A fixed housing holds the swivel and worm drive that turn a water cannon sideways. Datum: swivel axis at the worm's height, z up, u aft, v to the robot's right, in mm.

- Stands on a flange at z -38 with M10 threads on 82 radius, at -20, 55, 125 and 200 degrees from u. The flange's spigot, 125.9 across, rises inside the housing to z -16.5 and centres it.
- Worm wheel 124 across, 28 high, centred on z 0. The worm lies along u at v -71, in two 32 × 10 bearings. Gearmotor and cap bolt to faces at u ±62, with four M4 screws on a 42 circle.
- Thrust bearing 96 × 8, its top at z 41. Water lifts it with 6.1 kN; it must stay free sideways.
- Radial bearing 100 × 10, its top at z 56, loaded with 6.3 kN.
- An M8 stop screw turns above, on 58 radius, with its tip at z 49, and must stop 48 degrees each side of aft.
- An M12 × 1 switch faces forward at z 23.5. Both the mesh and the space between the bearings need grease.
- Spray and heat. 120 a year.

Bearing seats, worm bore and mounting face must agree closely, and every one of them would need machining on a casting too. At 120 a year I mill the housing from 6061-T6 plate and need no pattern.

A round case of 142 mm with a 126 mm bore leaves 8 mm of wall round the wheel. The same bore drops over the flange's spigot with 0.1 mm of play, which the 11 mm screw holes could not hold. A block, 124 mm long and 54 mm high, carries the worm in one straight bore, so both bearings line up.

The thrust bearing gets a 96.6 mm bore, 0.6 mm wider than its ring, and leaves side load to the radial one. It presses up against a shoulder of 91 mm bore: 6,100 / 734 = 8 MPa.

The slot for the stop screw is 9 mm wide and 8.5 mm deep, and spans 47.5 degrees each side to its end centres. The 0.5 mm of play at the screw brings the stop to 48. Two M6 threads for grease nipples lead to the mesh and to the gap between the bearings. The flange is 11 mm thick, and powder coat protects the outside.

CAD program (CadQuery, mm):

```python
"""Pan housing."""

import math
import cadquery as cq


def polar(r, angle):
    return r * math.cos(math.radians(angle)), r * math.sin(math.radians(angle))


def ring_of(pcd, count, start=0):
    return [polar(pcd / 2, start + k * 360 / count) for k in range(count)]


PITCH = {3: 0.5, 4: 0.7, 5: 0.8, 6: 1, 8: 1.25, 10: 1.5, 12: 1.75, 16: 2}  # ISO metric coarse
CLEAR = {3: 3.4, 4: 4.5, 5: 5.5, 6: 6.6, 8: 9, 10: 11, 12: 13.5, 16: 17.5}
BEARINGS = {"6004": (20, 42, 12), "6005": (25, 47, 12), "6206": (30, 62, 16), "7201": (12, 32, 10), "61816": (80, 100, 10), "61909": (45, 68, 12), "four-point": (80, 96, 8)}
SEAT = -0.02
BASE_Z = 690
PAN_WORM_Z = 728
PAN_TOP = 784
SWIVEL_SEAT, WORM_BORE, PAN_CORNER = BEARINGS["61816"][1] + SEAT, BEARINGS["7201"][1] + SEAT, 18
THRUST_D, THRUST_W = BEARINGS["four-point"][1:]  # each swivel's four-point bearing takes the water's thrust: 4.3 kN at the relief pressure, 6.1 kN at 12 bar
THRUST_Z, PAN_NECK = 761, 91
PAN_RANGE, PAN_STOP_R, PAN_STOP_SLOT = 48, 58, (9, 8.5)  # a screw's tip runs in a slot of the housing
WORM_C = 71
GEAR_D = 142
GEAR_ROOM = 126
WORM_BLOCK = 124
WORM_TUBE = 54
WORM_PCD = 42
BASE_D, BASE_T, BASE_SCREWS = 186, 11, [polar(82, a) for a in (-20, 55, 125, 200)]
HOME_Z = 751.5


def tapped(plane, d, depth, points=((0, 0),), spare=3):
    """Blind tapped holes from the plane downward: the thread, and the core hole, which is deeper by spare pitches."""
    core, floor = d - PITCH[d], -depth - spare * PITCH[d]
    cores = cq.Workplane(plane).pushPoints(points).circle(core / 2).extrude(floor)
    return cq.Workplane(plane).pushPoints(points).circle(d / 2).extrude(-depth).union(cores)


def radial(r, angle, z):
    """A plane on a round face, with its normal pointing outward."""
    return cq.Plane(origin=(*polar(r, angle), z), xDir=(0, 0, 1), normal=(*polar(1, angle), 0))


def worm_block(corner):
    """The wheel's case with the block that carries the worm; the back of that is rounded."""
    depth = WORM_C + WORM_TUBE / 2
    return (
        cq.Workplane("XY")
        .circle(GEAR_D / 2)
        .extrude(WORM_TUBE / 2, both=True)
        .union(cq.Workplane("XY").box(WORM_BLOCK, depth, WORM_TUBE).translate((0, -depth / 2, 0)))
        .edges("|Z")
        .filter(lambda e: -WORM_C < e.Center().y < -1)
        .fillet(9)
        .faces("<Y")
        .edges("|X")
        .fillet(corner)
    )


def worm_room():
    """The bore for the worm and its two bearings, and the screws at both ends."""
    half = WORM_BLOCK / 2
    room = cq.Workplane("YZ", origin=(0, -WORM_C, 0)).circle(WORM_BORE / 2).extrude(half, both=True)
    for s in (-1, 1):
        end = cq.Plane(origin=(s * half, -WORM_C, 0), xDir=(0, 1, 0), normal=(s, 0, 0))
        room = room.union(tapped(end, 4, 11, ring_of(WORM_PCD, 4, 45)))
    return room


def base_plate(z):
    return (
        cq.Workplane("XY", origin=(0, 0, z))
        .circle(BASE_D / 2)
        .extrude(BASE_T)
        .cut(cq.Workplane("XY", origin=(0, -40 - BASE_D / 2, z)).rect(2 * BASE_D, BASE_D).extrude(BASE_T))
        .union(cq.Workplane("XY", origin=(0, 0, z)).circle(GEAR_D / 2).extrude(BASE_T))
        .edges("|Z")
        .filter(lambda e: abs(e.Center().y + 40) < 0.01)
        .fillet(9)
    )


def pan_stop_slot(z):
    """Its ends stop an M8 screw at the ends of the pan's range."""
    half = PAN_RANGE - math.degrees((PAN_STOP_SLOT[0] - 8) / 2 / PAN_STOP_R)
    inner, outer = PAN_STOP_R - PAN_STOP_SLOT[0] / 2, PAN_STOP_R + PAN_STOP_SLOT[0] / 2
    return (
        cq.Workplane("XY", origin=(0, 0, z))
        .moveTo(*polar(outer, -half))
        .threePointArc((outer, 0), polar(outer, half))
        .tangentArcPoint(polar(inner, half), relative=False)
        .threePointArc((inner, 0), polar(inner, -half))
        .tangentArcPoint(polar(outer, -half), relative=False)
        .close()
        .extrude(-PAN_STOP_SLOT[1])
    )


PAN_NIPPLE = radial(GEAR_D / 2, -60, (THRUST_Z + THRUST_W + PAN_TOP - 10) / 2 - PAN_WORM_Z)  # it feeds the room between the two bearings
PAN_MESH_NIPPLE = cq.Plane.named("XZ", origin=(0, -WORM_C - WORM_TUBE / 2, 0))
MESH_WAY = (WORM_TUBE - WORM_BORE) / 2 + 3


def grease_way(plane, length):
    """The thread for a grease nipple, and the hole behind it."""
    return tapped(plane, 6, 7).union(cq.Workplane(plane).circle(3 / 2).extrude(-length))


low, top, thrust = BASE_Z - PAN_WORM_Z, PAN_TOP - PAN_WORM_Z, THRUST_Z - PAN_WORM_Z

# the thrust bearing is free sideways, and leaves the jet's moment to the radial one
bore = [
    (0, low),
    (GEAR_ROOM / 2, low),
    (GEAR_ROOM / 2, thrust),
    ((THRUST_D + 0.6) / 2, thrust),
    ((THRUST_D + 0.6) / 2, thrust + THRUST_W),
    (PAN_NECK / 2, thrust + THRUST_W),
    (PAN_NECK / 2, top - 10),
    (SWIVEL_SEAT / 2, top - 10),
    (SWIVEL_SEAT / 2, top),
    (0, top),
]

part = (
    worm_block(PAN_CORNER)
    .union(base_plate(low))
    .union(cq.Workplane("XY", origin=(0, 0, low)).circle(GEAR_D / 2).extrude(top - low))
    .cut(cq.Workplane("XZ").polyline(bore).close().revolve(360, (0, 0, 0), (0, 1, 0)))
    .cut(pan_stop_slot(top))
    .cut(grease_way(PAN_NIPPLE, 30))
    .cut(grease_way(PAN_MESH_NIPPLE, MESH_WAY))
    .cut(worm_room())
    .cut(cq.Workplane("XY", origin=(0, 0, low)).pushPoints(BASE_SCREWS).circle(CLEAR[10] / 2).extrude(BASE_T))
    .cut(cq.Workplane("YZ", origin=(0, 0, HOME_Z - PAN_WORM_Z)).circle(12 / 2).extrude(-GEAR_D))  # M12 x 1 for the home switch
)

result = part
```
